Closing one quarter of a lift column's long sides against dust, spray and hands is this part's job, on a machine that brushes past raspberry canes all day. Measured from the column's end face and foot, a corner post's rounded edge ends at 25 mm and its backing fin has M4 threads 34 mm in, at heights of 177, 493, 809, 1,125 and 1,441 mm; a middle post has a groove 2.5 mm wide, open at 237 mm and ending at 243 mm. Foot plate and roof stand 1,487 mm apart, the outside must lie flush with the corner post, which sets its fin back 1.9 mm, and both hands are needed, 192 pieces a year in all.

One long edge can be held by the groove, so only the other needs screws. The panel is a flat sheet, 216.5 mm wide and 1,486 mm high. It enters the groove by 5 mm and has 1 mm left before its bottom, and 0.5 mm of gap at foot, roof and corner post.

Aluminium 5052-H32 of 1.9 mm lies flush over the fin. Powder coat adds 0.16 mm over both faces, and the sheet still slides in the 2.5 mm groove. At about 1.6 kg, one person can lower it in from above.

It is laser-cut, with five plain 4.5 mm holes and no bends or countersinks. Turned over, the same panel therefore serves the other hand, and all eight places in the machine take one blank. The cut edges are broken before coating.

The model, in build123d:

```python
"""Side panel."""

from functools import cache
from build123d import *

CUT = Mode.SUBTRACT
PANEL = 1.9
SLAB = 7.94
CLEAR = {1.6: 1.8, 2: 2.4, 2.5: 3, 3: 3.4, 4: 4.5, 5: 5.5, 6: 6.6, 8: 9}
CARRIER_Z = 465
PROFILE = 30
DECK_Z = CARRIER_Z + PROFILE
COLUMN_L = 504
COLUMN_H = 1487
COLUMN_R = 25
COLUMN_Z = DECK_Z + SLAB
PANEL_SCREW, PANEL_ROWS, PANEL_GAP = 34, [1944 - 316 * k for k in range(5)], 0.5
GROOVE = 6


def panel_blank(x0, x1, screw_xs):
    """A panel's outline; its y is the height above the ground."""
    with BuildSketch() as blank:
        with Locations((x0, COLUMN_Z + PANEL_GAP)):
            Rectangle(x1 - x0, COLUMN_H - 2 * PANEL_GAP, align=Align.MIN)
        with Locations(*[(x, z) for x in screw_xs for z in PANEL_ROWS]):
            Circle(CLEAR[4] / 2, mode=CUT)
    return blank.sketch


@cache
def make_side_panel():
    """Its x counts from the column's end."""
    with BuildPart() as panel:
        extrude(panel_blank(COLUMN_R + PANEL_GAP, COLUMN_L / 2 - PROFILE / 2 + GROOVE - 1, [PANEL_SCREW]), amount=PANEL)
    return panel.part


result = make_side_panel()
```
